A power tube's cathode is a flat sleeve at 780 °C, and its current arrives by a much cooler upright wire. This part links the two under the lower mica spacer. Positions are from the sleeve's axis: "out" is square to its broad face, "along" is parallel to it.

- Sleeve: broad face 0.7 mm out, flat for 1.7 mm either way along. It reaches 1.8 mm below the spacer.
- Wire: 0.8 mm across, centred 2.5 mm out and 8.1 mm along, ending 0.1 mm below the spacer.
- Grid rods stand on the axis line at 3.2, 5.0 and 7.0 mm along, 1.0, 0.8 and 1.2 mm across. Stay 0.4 mm clear.
- Current 150 mA.
- Heat drawn from the sleeve: under 0.5 W.
- Spot-welded, in vacuum.
- 200,000 a year.

Heat loss sets the section. In 304 strip of 1.2 × 0.1 mm, with about 600 K across 7 mm, the loss is 22 W/mK × 0.12 mm² × 600 K / 7 mm, or about 0.2 W. Copper would drain more than ten times as much, and 150 mA needs no better conductor than steel.

The ribbon is 10 mm long. The first 2.4 mm lies flat on the sleeve's face for the weld, within the 3.4 mm of flat. Then one bend of 11 degrees, with a 0.5 mm radius, turns it outwards so that it runs straight to the wire, touches its side and ends 0.5 mm past its centre. The same bend carries it past the grid rods; the nearest, at 3.2 mm, is cleared by almost 0.6 mm.

It is sheared from strip and bent on a multi-slide. At 1.2 mm high it fits on the sleeve's short lower end.

The part in CadQuery (millimetres):

```python
"""Cathode ribbon. Its lap lies flat on x = 0, and ends at the origin.

The origin is 0.7 mm out and 1.2 mm along from the sleeve's axis, and 0.1 mm below the spacer.
"""

import cadquery as cq
from math import asin, atan2, cos, degrees, dist, radians, sin, tan

PIN_CIRCLE = 17.45
PIN_STEP = 45
CATHODE_T = 1.4
LEAD_D = 0.8
CATHODE_RIBBON = (10, 0.1, 1.2)
CATHODE_LAP = 2.4
RIBBON_R = 0.5


def pin_xy(number):
    """Place of a pin of the tube's base, from the sleeve's axis. Pins count clockwise from the base's key, seen from below."""
    angle = radians(90 + (number - 0.5) * PIN_STEP)
    return PIN_CIRCLE / 2 * cos(angle), PIN_CIRCLE / 2 * sin(angle)


def straight_xy(number):
    """The upright wire stands on the left of a post, which rises above its pin."""
    x, y = pin_xy(number)
    return x - LEAD_D, y


def bearing(a, b):
    return degrees(atan2(b[1] - a[1], b[0] - a[0]))


def ribbon_bend():
    """The cathode's ribbon leaves the sleeve's face by this angle, to lie against the upright wire, which is that of pin 8."""
    knee, lead = ((CATHODE_T + CATHODE_RIBBON[1]) / 2, CATHODE_LAP / 2), straight_xy(8)
    return 90 - bearing(knee, lead) - degrees(asin((LEAD_D + CATHODE_RIBBON[1]) / 2 / dist(knee, lead)))


length, t, width = CATHODE_RIBBON
bend = radians(ribbon_bend())
miter = t / 2 * tan(bend / 2)

# Middle of the free end, and half the thickness across it
end_x = t / 2 + (length - CATHODE_LAP) * sin(bend)
end_y = (length - CATHODE_LAP) * cos(bend)
dx, dy = t / 2 * cos(bend), t / 2 * sin(bend)

result = (
    cq.Workplane("XY")
    .polyline([
        (0, -CATHODE_LAP),
        (t, -CATHODE_LAP),
        (t, -miter),
        (end_x + dx, end_y - dy),
        (end_x - dx, end_y + dy),
        (0, miter),
    ])
    .close()
    .extrude(-width)
    # The knee, outside and inside
    .edges("|Z").edges(cq.selectors.NearestToPointSelector((0, miter, -width / 2)))
    .fillet(RIBBON_R + t)
    .edges("|Z").edges(cq.selectors.NearestToPointSelector((t, -miter, -width / 2)))
    .fillet(RIBBON_R)
)
```
